A drone's camera hangs under the belly on four rubber mounts. This part joins the mounts to the belly, and the whole unit has to come off with a screwdriver from below.

Datum: the belly's flat underside at the craft's centre, y toward the tail, z up.
- Belly: two holes for 1.7 mm tapping screws, 5 mm deep, at (±17, −27.6).
- Rubber mounts at (±15, −36) and (±15, −12). Each has a 5.6 mm neck, 1.5 mm long, from z −5.0 to z −3.5, between buttons 7.6 mm across that are pushed through by hand. The button above reaches z −1.8.
- The hung plate's upper face lies at z −13.8. It must not rise by more than 2 mm, or the mounts are crushed.
- About 21 g hangs on the mounts; landings jolt it.
- It must not rock on the belly.
- 50,000 a year.

The loads are small and the shape has features on both faces, so it is one ABS moulding, parted in its plate.

The plate is 1.5 mm thick, to fill the mounts' necks. Each neck sits in a 5.6 mm hole inside a 10 mm eye, and a web joins the four eyes. Two windows take out material between them.

Two tubular posts rise 5 mm from the plate's underside to the belly at the screws. Each is a well, open below, with 1.6 mm of plastic left under the screw's head, so a 6 mm screw gets 4.4 mm of thread in the belly. Two posts alone would let the plate rock about the line between them. A rib 12 mm long at y −12 also touches the belly and gives a third support.

Four more ribs hang down to z −12.5, 1.3 mm above the hung plate, and stop its rise. Two run across, each 17 mm long, at y −34 and y −12. The front one alone would leave the hung plate's rear end, 22 mm behind it, free: a jolt that tips the camera could lift it by more than 2 mm and crush the rear mounts. Both ribs end at x ±8.5, while the mounts sit at ±15: with these two alone, a sideways tip about the middle would lift a mount by 1.3 × 15 / 8.5 = 2.3 mm. So the other two run lengthwise, one at each side, at x ±13.5 from y −30 to −18. There the mould keeps 1 mm of steel between each rib and the screw's well beside it.

The worst tip about the middle is toward a front corner. The mount there lies 18.8 mm from the tipping axis and the ribs reach 13.5 mm, so it rises by 1.3 × 18.8 / 13.5 = 1.8 mm, within the 2 mm allowed.

CAD program (CadQuery, mm):

```python
"""Upper plate. The belly's underside, z 0 in the brief, is at z 76 (KEEL) here."""

import math
import cadquery as cq

DRAFT = 0.75
CLEAR = 1.9
HEAD_ROOM = 3.7
KEEL = 76
DAMPERS = [(x, y) for x in (-15, 15) for y in (-36, -12)]
PLATE_T, UPPER_PLATE, LOWER_PLATE, PLATE_EYE = 1.5, 71, 60.7, 10
PLATE_WINDOWS = [(-29, 7), (-16, 5)]  # y, length
DAMPER_NECK = 5.6
MOUNT_SCREWS, MOUNT_REST = [(-17, -27.6), (17, -27.6)], -12  # beside the camera, so that it comes off with its mount
BUMP_STOPS = [(-8.5, 8.5, -34.5, -33.5), (-8.5, 8.5, -12.5, -11.5), (-14, -13, -30, -18), (13, 14, -30, -18)]  # x from, to; y from, to
BUMP_GAP = 1.3  # to the hung plate


def slope(angle):
    return math.tan(math.radians(angle))


def rib(x0, x1, y0, y1, tip, root):
    """A drafted block, with these sizes at its tip."""
    length, width = x1 - x0, y1 - y0
    growth = 2 * abs(root - tip) * slope(DRAFT)
    return (
        cq.Workplane("XY", origin=((x0 + x1) / 2, (y0 + y1) / 2, tip))
        .rect(length, width)
        .workplane(offset=root - tip)
        .rect(length + growth, width + growth)
        .loft(ruled=True)
    )


def post(x, y, d, tip, root):
    """A drafted boss or core pin, d across at its tip."""
    height = tip - root
    return cq.Workplane(obj=cq.Solid.makeCone(d / 2 + height * slope(DRAFT), d / 2, height, cq.Vector(x, y, root)))


def damper_plate(z):
    """The plan that both mount plates share: four eyes on a web."""
    (x, front), (_, back) = DAMPERS[2:]
    plate = (
        cq.Workplane("XY", origin=(0, 0, z))
        .moveTo(0, (front + back) / 2)
        .rect(2 * x + 0.2, back - front + 3)
        .extrude(PLATE_T)
        .pushPoints(DAMPERS)
        .circle(PLATE_EYE / 2)
        .extrude(PLATE_T)
        .pushPoints(DAMPERS)
        .circle(DAMPER_NECK / 2)
        .cutBlind(PLATE_T)
    )
    for y, length in PLATE_WINDOWS:
        window = cq.Workplane("XY", origin=(0, y, z)).rect(17, length).extrude(PLATE_T).edges("|Z").fillet(2)
        plate = plate.cut(window)
    return plate


plate = damper_plate(UPPER_PLATE)
for x, y in MOUNT_SCREWS:
    plate = plate.union(post(x, y, HEAD_ROOM + 2, KEEL, UPPER_PLATE))
plate = plate.union(rib(-6, 6, MOUNT_REST - 0.5, MOUNT_REST + 0.5, KEEL, UPPER_PLATE + 1))

# Bump stops at front, rear and sides keep the dampers from being crushed when the hung plate rises or tips
for stop in BUMP_STOPS:
    plate = plate.union(rib(*stop, LOWER_PLATE + PLATE_T + BUMP_GAP, UPPER_PLATE + 0.5))

for x, y in MOUNT_SCREWS:
    plate = plate.cut(post(x, y, HEAD_ROOM, KEEL - 1.6, UPPER_PLATE - 1))
plate = plate.cut(
    cq.Workplane("XY", origin=(0, 0, UPPER_PLATE))
    .pushPoints(MOUNT_SCREWS)
    .circle(CLEAR / 2)
    .extrude(KEEL + 1 - UPPER_PLATE)
)

result = plate
```
